A small laser scanner, 160 g and 52 mm square, rides above the last joint of a palletizing robot and needs a shelf. With the joint's axis as datum, four posts with M3 threads in their tops stand at (41.9, ±22.3) and (−59.4, ±34.7) mm, all at one height. The scanner has four M3 threads in its underside on a 38 mm square centred at (−12, 0), and is screwed on from below. The shelf moves with the arm and meets dust and splashes. The arm's screws are set with medium thread locker. The quantity is 300 a year.

With only 160 g to carry, a flat 6 mm acrylic sheet on the four posts is stiff enough and needs no coating against splashes. It is laser-cut, which suits 300 a year without a tool.

The basic outline is an oval 98 mm wide that follows the joint below. The two rear posts stand 47.5 mm from the centre of its rounded end, only 1.5 mm inside the edge, and the front pair is just as close. A Ø18 disc is therefore added round each post, which leaves 7.3 mm of acrylic outside every hole. Four further tongues, 18 mm wide, stand out at front, back and sides.

The eight 3.4 mm screw holes are drilled, not lasered. A laser leaves stress in the edge of acrylic, and a tightened screw can start a crack there.

Liquid thread locker also cracks acrylic, so with the arm's usual screws this shelf could fail at any of its eight holes. Its eight M3 x 12 screws therefore have a dry nylon patch instead, on the last 6 mm of thread, which reach past the sheet into the posts and the scanner. No liquid locker may touch the sheet.

CAD program (CadQuery, mm):

```python
"""Scanner plate."""

import math
import cadquery as cq

# Wrist joint
WRIST_D = 110
WRIST_R = WRIST_D / 2
BULGE = 27
LUG_R = 47.5
LUGS = [(x0 + LUG_R * math.cos(math.radians(a)), side * LUG_R * math.sin(math.radians(a)))
        for x0, a in ((0, 28), (-BULGE, 133)) for side in (1, -1)]

# Scanner
SCANNER_X = -12
SCANNER_PLATE = 6
SCANNER_SCREW_SPACING = 38
CLEAR = {2.5: 2.9, 3: 3.4, 4: 4.5, 5: 5.5, 6: 6.6, 8: 9, 10: 11}


def corners(width, height):
    return [(x * width / 2, y * height / 2) for x in (-1, 1) for y in (-1, 1)]


def oval(radius, bulge, height):
    return (
        cq.Workplane("XY")
        .center(-bulge / 2, 0)
        .slot2D(bulge + 2 * radius, 2 * radius)
        .extrude(height)
    )


SCANNER_SCREWS = [(SCANNER_X + x, y) for x, y in corners(SCANNER_SCREW_SPACING, SCANNER_SCREW_SPACING)]

lugs = cq.Workplane("XY").pushPoints(LUGS).circle(9).extrude(SCANNER_PLATE)
end_tabs = (
    cq.Workplane("XY")
    .pushPoints([(-BULGE / 2 + 66, 0), (-BULGE / 2 - 66, 0)])
    .slot2D(30, 18)
    .extrude(SCANNER_PLATE)
)
side_tabs = (
    cq.Workplane("XY")
    .pushPoints([(-BULGE / 2, 56), (-BULGE / 2, -56)])
    .slot2D(30, 18, 90)
    .extrude(SCANNER_PLATE)
)

plate = oval(WRIST_R - 6, BULGE, SCANNER_PLATE).union(lugs).union(end_tabs).union(side_tabs)

# For M3 x 12 screws with a dry nylon patch: liquid thread locker cracks acrylic
result = (
    plate.faces(">Z")
    .workplane(origin=(0, 0, 0))
    .pushPoints(LUGS + SCANNER_SCREWS)
    .hole(CLEAR[3])
)
```
